- Raised emblem on the outside of each arm of a toy robot: a star and two chevrons, in one accent colour.
- Datum: centre of its seat on the arm; y along the arm, x across, z outward (mm).
- The seat is an oval, roughly 36 long and 30 wide. It is flat but for draft: each half falls away from x = 0 by 0.6°, which is 0.16 at the sides. Beyond its edge the arm curves away. The arm is two ABS halves, 2 thick, that meet on the line x = 0 under the emblem.
- Two holes of 2.5 lie on that line, at y −8 and y 6.
- Children will pick at it with fingernails. If it came off it would be a small part, so it has to stay on.
- It must not go on upside down.
- Two per robot, 60,000 a year.

The emblem is a shallow dome, 35.6 × 31.6 mm and 4.5 mm high, moulded in coloured ABS. The relief is part of the moulding, so there is no print to wear off. The chevrons stand 0.5 mm proud, and the star rises in facets to a point 1.3 mm above the dome. The star's base lies 1.6 mm deep in the dome, because the dome falls 1.56 mm by the tips of the two side points: at 1.4 mm they would hang 0.16 mm clear, an undercut that the mould cannot release.

Solid, the dome would sink as it cooled, so it is hollow with a wall of about 1.6 mm. Under the star's point that grows to 3 mm, and the pegs are thicker than the wall they stand on, so the first mouldings have to be looked over for sink marks there. The rim ends in a thin land that sits on the arm. At the sides it runs about 1 mm past the flat's edge, where the arm curves away. A flat underside would leave a gap of up to 0.7 mm there, and a nail would get under it. So the rim's underside is cut to the arm's own form: it falls by 0.6° each way from x = 0 on the flat and by up to 0.7 mm beyond its edge, so that it closes on the arm all round and the cement can take hold.

Two pegs, about 2.4 mm thick at y −8 and 1.8 mm at y 6, reach 1.8 mm into the 2 mm wall. They sit on the line where the arm's halves meet, so the badge also bridges that seam. Their unequal distances from the centre do not keep the badge the right way up: turned round, two equal pegs would still be 14 mm apart and enter the same holes, and the badge would only sit 2 mm off centre and about 0.5 mm high. So the peg at y 6 is the thinner one, and the arm's designer is asked to narrow its hole from 2.5 to 1.9 mm, which the 2.4 mm peg cannot enter. As long as both holes are 2.5 mm, the pegs still go in the wrong way round, and the thinner one stands loose, with 0.35 mm of room all round that solvent cement does not bridge. Solvent cement holds the badge on; a pull test has to prove it.

The part in build123d (millimetres):

```python
"""Badge. A faceted star and two chevrons stand on its dome."""

import math
from build123d import *

DRAFT = 0.6  # degrees on ribs, bosses and cores
PAST = 1.5  # the arm's halves have their middle this far beyond the line where they meet, which gives them draft
ARM_L, ARM_W, ARM_T, ARM_FULL, ARM_EGG = 29, 21.5, 12.5, 2.2, 0.1  # half length, width and thickness; fullness; wider at the top
ARM_WALL = 2
BADGE_OUT, BADGE_UP, BADGE_TILT = 8.5, 9, 10  # its seat on the arm, from the arm's middle
BADGE_LAND = 0.5
BADGE_SKIRT = 1  # the rim is drawn this far below the seat, then the arm is cut out of it
BADGE_L, BADGE_W, BADGE_H, BADGE_WALL = 17.8, 15.8, 4, 1.6  # half length, half width, crown
STAR_AT, STAR_R, STAR_H = -5.5, 9.5, 1.3
CHEVRONS, CHEVRON_W, CHEVRON_L, CHEVRON_H, CHEVRON_SLOPE = (6.5, 12), 3, 24, 0.5, 26
BADGE_PEGS = ((-8, 2.4), (6, 1.8))  # y, diameter: unequal, so that the badge goes on one way only once the arm's hole at y 6 is narrowed


def sin(degrees):
    return math.sin(math.radians(degrees))


def cos(degrees):
    return math.cos(math.radians(degrees))


def tan(degrees):
    return math.tan(math.radians(degrees))


def toward(degrees, length, start=(0, 0)):
    return (start[0] + length * cos(degrees), start[1] + length * sin(degrees))


def pillar(tip, long, d):
    """A boss, or the pin that cores one: d at its tip, thickening along the tip's plane's z."""
    return Solid.make_cone(d / 2, d / 2 + long * tan(DRAFT), long, tip)


def oval(half, up, down=None, full=2.0, full_down=None, start=90, count=32):
    """A closed smooth outline about the origin: fullness 2 is an ellipse, 4 nearly a rounded square."""
    points = []
    for k in range(count):
        c, s = cos(start + 360 * k / count), sin(start + 360 * k / count)
        n, high = (full, up) if s >= 0 else (full_down or full, down or up)
        reach = (abs(c) ** n + abs(s) ** n) ** (-1 / n)
        points.append((half * c * reach, high * s * reach))
    return Face(Wire([Edge.make_spline(points, periodic=True, parameters=list(range(count + 1)))]))


def crown(x, y):
    """The height of the badge's dome."""
    return BADGE_LAND + BADGE_H * (1 - (x / BADGE_W) ** 2 - (y / BADGE_L) ** 2)


def badge_dome(inset=0.0):
    with BuildPart() as solid:
        for share in (1.05, 0.85, 0.65, 0.45, 0.25, 0.05):
            with BuildSketch(Plane.XY.offset(crown(share * BADGE_W, 0) - inset - 0.3 * share * bool(inset))):
                add(oval(share * BADGE_W, share * BADGE_L, start=0, count=16))
        loft()
    return solid.part


def arm_skin():
    """The arm's half at -x, as the badge sees it: flat but for draft under the badge, and curved beyond."""
    axes = Plane((0, 0, 0), x_dir=(0, -sin(BADGE_TILT), cos(BADGE_TILT)), z_dir=(0, cos(BADGE_TILT), sin(BADGE_TILT)))
    with BuildPart() as skin:
        for angle in (-87, -72, -54, -36, -18, 0, 18, 36, 54, 72, 87):
            girth = cos(angle) ** (2 / ARM_FULL) * (1 + ARM_EGG * sin(angle))
            with BuildSketch(Plane(axes.from_local_coords((-BADGE_OUT, PAST, ARM_L * sin(angle) - BADGE_UP)), axes.x_dir, axes.z_dir)):
                add(oval(ARM_T * girth, (ARM_W + PAST) * girth, count=16))
        loft()
        split(bisect_by=Plane.YZ, keep=Keep.BOTTOM)
        split(bisect_by=Plane((0, 0, 0), z_dir=(tan(DRAFT), 0, -1)), keep=Keep.TOP)
    return skin.part


half, drop = CHEVRON_L / 2, CHEVRON_L / 2 * tan(CHEVRON_SLOPE)
with BuildPart() as chevrons:
    with BuildSketch():
        with Locations([(0, y) for y in CHEVRONS]):
            Polygon((0, 0), (half, -drop), (half, CHEVRON_W - drop), (0, CHEVRON_W), (-half, CHEVRON_W - drop), (-half, -drop), align=None)
    extrude(amount=2 * BADGE_H)
    add(Pos(0, 0, CHEVRON_H) * badge_dome(), mode=Mode.INTERSECT)
with BuildPart() as badge:
    add(badge_dome())
    with BuildSketch(Plane.XY.offset(-BADGE_SKIRT)):
        Ellipse(BADGE_W + 2, BADGE_L + 2)
    extrude(amount=BADGE_SKIRT + BADGE_LAND - 0.2)
    with BuildSketch(Plane.XY.offset(-BADGE_SKIRT)):
        Ellipse(BADGE_W, BADGE_L)
    extrude(amount=BADGE_SKIRT + 2 * BADGE_H, mode=Mode.INTERSECT)
    add(chevrons.part)
    add(badge_dome(BADGE_WALL), mode=Mode.SUBTRACT)
    arm = arm_skin()
    add([arm, arm.mirror(Plane.YZ)], mode=Mode.SUBTRACT)  # the rim closes on the arm all round
    lean = math.atan(2 * BADGE_H * STAR_AT / BADGE_L**2)
    seat = Plane((0, STAR_AT, crown(0, STAR_AT)), x_dir=(1, 0, 0), z_dir=(0, math.sin(lean), math.cos(lean)))
    with BuildSketch(seat.offset(-1.6), mode=Mode.PRIVATE) as star:  # the dome falls 1.56 by the side points
        Polygon(*[toward(90 + 36 * k, STAR_R * (0.55 if k % 2 else 1.05)) for k in range(10)], align=None)
    add(Solid.make_loft([star.sketch.face().outer_wire(), Vertex(seat.offset(STAR_H).origin)], True))
    add([pillar(Plane((0, y, 0.2 - ARM_WALL)), crown(0, y) + ARM_WALL - 1.1, d - 0.04) for y, d in BADGE_PEGS])

result = badge.part
```
